- Holds the home switch of a robot's elbow on the link below it.
- Datum: the axis of the link, a round 20 mm profile, level.
- Fixing point: a nut in the profile's top groove for one M3 × 8 screw, whose head seats 12.5 mm above the axis.
- Switch: threaded M8 × 1, 45 mm long, upright, 15 mm to the side of the axis. Its tip stands 43.5 mm above the axis, 1.5 mm under the passing target, and must be adjustable in height.
- A lock nut 4 mm high sits above the holder.
- Load: the switch's 15 g and small pulls on its cable.
- The holder must not twist round the profile.
- Dry room; 500 a year.

One screw has to hold it without twisting, so the underside is a saddle of 10 mm radius that fits the profile. That stops it from turning about the screw, and the screw in the groove's nut stops it from turning round the profile. Between head and profile lie 2.5 mm of material.

Beside the saddle is an eye, 15 mm from the axis, tapped M8 × 1 after moulding. The switch is screwed up or down in it to set the 1.5 mm gap, then locked by the nut. Its body clears the profile by 1 mm.

The plate is 14 mm wide, 5 mm thick and rounded at both ends. That gives the eye 3 mm of wall, 2 mm where the pocket lies beside it, and five turns of thread, ample for a 15 g switch. Glass-filled nylon keeps the thread firm. A pocket from below thins the thick part between saddle and eye, so that it doesn't sink. The mould parts at the flat top.

CAD program (CadQuery, mm):

```python
"""Switch holder."""

import math
import cadquery as cq

PROFILE = 20
WALL = 2
DRAFT = 0.6
SLEEVE_SEAT = 12.5
SWITCH_Y = 15
HOLDER_W = 14
HOLDER_T = 5


def lean(height):
    return height * math.tan(math.radians(DRAFT))


def rib(x0, x1, y0, y1, z0, z1):
    """A block with draft: full size at z0, smaller toward z1."""
    less = 2 * lean(abs(z1 - z0))
    return (
        cq.Workplane("XY", origin=((x0 + x1) / 2, (y0 + y1) / 2, z0))
        .rect(abs(x1 - x0), abs(y1 - y0))
        .workplane(offset=z1 - z0)
        .rect(abs(x1 - x0) - less, abs(y1 - y0) - less)
        .loft(ruled=True)
    )


def make_switch_holder(blank=False):
    """A saddle on the profile, whose axis is x, with an eye tapped M8 x 1 for a switch."""
    top = SLEEVE_SEAT
    saddle = cq.Workplane("YZ").circle(PROFILE / 2).extrude(HOLDER_W, both=True)
    pocket = rib(-HOLDER_W / 2 + WALL, HOLDER_W / 2 - WALL, -3, 1.5, top - HOLDER_T - 0.5, top - 2.5)
    return (
        cq.Workplane("XY", origin=(0, SWITCH_Y / 2, top))
        .slot2D(SWITCH_Y + HOLDER_W, HOLDER_W, 90)
        .extrude(-HOLDER_T, taper=1)
        .cut(saddle)
        .cut(pocket.translate((0, SWITCH_Y / 2, 0)))
        .faces(">Z")
        .workplane(origin=(0, 0, top))
        .hole(2 * 1.6)
        .center(0, SWITCH_Y)
        .hole(2 * (3.45 if blank else 4))
    )


result = make_switch_holder()
```
